A printer's bridge rides on a carriage at each end; we need 240 a year. Distances count from the guide rod's axis at the carriage's mid-length. A 10 x 19 x 55 mm ball bushing runs on that rod between stops 280 mm apart, with 220 mm of travel. Two 8 mm cross rods enter from the inner face, 47 mm inward, up to 18 mm deep; they lie 7 mm above and 18 mm to each side.

The cross belt turns at their height round a wheel with 18 mm flanges, its upright axis 21 mm inward. The drive belt, 6 mm wide on edge, passes 8 mm below the rod, its two runs 6 mm either side of a line 20 mm inward; a glued grip, 8 x 16 mm, ties one run to the carriage. A plate closes the underside, 12 mm below. A rail stands 13 mm outward and a cover 14 mm above. The rod takes up to 12 N, and each belt is set to 12 N a run. One of the two carriages has a home switch on an end face, held by two M2 screws one above the other, 6.5 mm apart, their middle 40.2 mm inward and 4 mm above.

Bushing, cross rods and two belts all have to hold their places to each other, so I mill the carriage in one piece from 6061 and anodise it. Travel and stops fix its length at 60 mm; it is 59 wide and 25 high, which leaves 1 mm to the rail and to the cover.

The inner side is a fork. Its 20 mm slot gives the wheel's flanges 1 mm each side, and each prong takes one cross rod in a reamed seat with a set screw from the end. The slot's round end comes within 1.5 mm of the bushing's bore. That is thin, but I accept it because the rod's 12 N and the 24 N from the cross belt's two runs pass beside it, through prongs 20 mm thick.

Underneath, two channels 4 mm wide and 8.5 mm deep let the drive belt through. One widens to an 8.2 x 16.2 mm pocket, which leaves 0.1 mm round the grip for glue. Four M3 threads take the plate. Two M2 threads in an end face can carry a home switch.

CAD program (CadQuery, mm):

```python
"""Y carriage. Holds a long ball bushing and, in the prongs of its fork, the two X rods; the Y belt runs in channels underneath.

The origin lies on the underside at mid-length, 20 mm inward of the guide rod's axis and 12 mm below it; x points outward, y along the guide rod, z up.
"""

import cadquery as cq

PX = (1, 0, 0)
PY = (0, 1, 0)
NY = (0, -1, 0)
UP = (0, 0, 1)
DOWN = (0, 0, -1)
SIDES = (-1, 1)
PITCH = {2: 0.4, 3: 0.5, 4: 0.7, 5: 0.8, 6: 1}
SEAT = 0.02  # H7 seats over their rod or bushing
LEAD_IN = 0.5
POINT = 0.3  # a drill's point, in diameters
FRAME_W = 490
PROFILE = 35
OUTER_X = FRAME_W / 2
INNER_X = OUTER_X - PROFILE
GRIP_L = 16
GRIP_W = 8
GRIP_R = 2
GRIP_OFF = 6
GRIP_PLAY = 0.2
SWITCH_PITCH = 6.5
SWITCH_STOP = 6.8  # a hard stop leaves the lever this high over its screws; every switch trips before, between 9.7 and 7.3
Y_ROD_D = 10
Y_ROD_X = 197
Y_ROD_Z = 229
Y_BELT_X = 177
CARRIAGE_L = 60
CARRIAGE_H = 25
CARRIAGE_X = 150
BLOCK_Z = 217
Y_BUSH = (Y_ROD_D, 19, 55)  # LM10LUU
CARRIAGE_IN, CARRIAGE_OUT = CARRIAGE_X - Y_BELT_X, INNER_X - 1 - Y_BELT_X
CARRIAGE_SCREWS = [(a, e * 25.5) for a in (-20, 1) for e in SIDES]
CHANNEL_W, CHANNEL_H, FORK_W, GRIP_Y = 4, 8.5, 20, 20
X_SWITCH_AT = (CARRIAGE_IN + SWITCH_STOP, 16)  # x and z of the home switch, on the end face at +y
X_ROD_D, X_ROD_Y, X_ROD_Z, X_ROD_SEAT, X_PULLEY_X = 8, 18, 236, 18, 176


def turned(at, along, outline):
    """Revolves an outline of (depth, radius) about the axis that goes in from a point along that direction."""
    plane = cq.Plane(origin=at, xDir=along, normal=PY if along[2] else UP)
    return cq.Workplane(plane).polyline(outline).close().revolve(360, (0, 0), (1, 0))


def tapped(at, along, size, thread, depth=None):
    d = size - PITCH[size]
    depth = depth or thread + 4 * PITCH[size]
    return turned(at, along, [(0, 0), (0, size / 2), (thread, size / 2), (thread, d / 2),
                              (depth, d / 2), (depth + POINT * d, 0)])


def reamed(at, along, size, depth):
    d = size - 0.25
    r = (size + SEAT) / 2
    mouth = size / 2 + LEAD_IN
    return turned(at, along, [(0, 0), (0, mouth), (mouth - r, r), (depth - 0.5, r), (depth - 0.5, d / 2),
                              (depth, d / 2), (depth + POINT * d, 0)])


X_PULLEY_OFF = X_PULLEY_X - Y_BELT_X
BUSH_AT = (Y_ROD_X - Y_BELT_X, Y_ROD_Z - BLOCK_Z)
X_SET_AT = (CARRIAGE_IN + X_ROD_SEAT - 5, X_ROD_Z - BLOCK_Z)
X_SWITCH_SCREWS = [(X_SWITCH_AT[0], X_SWITCH_AT[1] + e * SWITCH_PITCH / 2) for e in SIDES]
CARRIAGE_HOLES = [*[tapped((*p, 0), UP, 3, 6) for p in CARRIAGE_SCREWS],
                  reamed((BUSH_AT[0], -CARRIAGE_L / 2, BUSH_AT[1]), PY, Y_BUSH[1], CARRIAGE_L + 2),
                  tapped((BUSH_AT[0], 0, CARRIAGE_H), DOWN, 3, 5),
                  *[reamed((CARRIAGE_IN, e * X_ROD_Y, X_SET_AT[1]), PX, X_ROD_D, X_ROD_SEAT + 1) for e in SIDES],
                  *[tapped((X_SET_AT[0], e * CARRIAGE_L / 2, X_SET_AT[1]), (0, -e, 0), 3, 10, 11.5) for e in SIDES],
                  *[tapped((a, CARRIAGE_L / 2, z), NY, 2, 5, 6.3) for a, z in X_SWITCH_SCREWS]]

fork = cq.Workplane().center(X_PULLEY_OFF - 20, 0).slot2D(40 + FORK_W, FORK_W).extrude(CARRIAGE_H)
channels = (
    cq.Workplane()
    .pushPoints([(s * GRIP_OFF, 0) for s in SIDES])
    .rect(CHANNEL_W, CARRIAGE_L)
    .extrude(CHANNEL_H)
)
grip = (
    cq.Workplane()
    .center(-GRIP_OFF, GRIP_Y)
    .rect(GRIP_W + GRIP_PLAY, GRIP_L + GRIP_PLAY)
    .extrude(CHANNEL_H)
    .edges("|Z")
    .fillet(GRIP_R)
)

part = (
    cq.Workplane()
    .center((CARRIAGE_IN + CARRIAGE_OUT) / 2, 0)
    .rect(CARRIAGE_OUT - CARRIAGE_IN, CARRIAGE_L)
    .extrude(CARRIAGE_H)
    .edges("|Z")
    .fillet(1)
    .cut(fork)
    .cut(channels)
    .cut(grip)
)
for hole in CARRIAGE_HOLES:
    part = part.cut(hole)

result = part
```
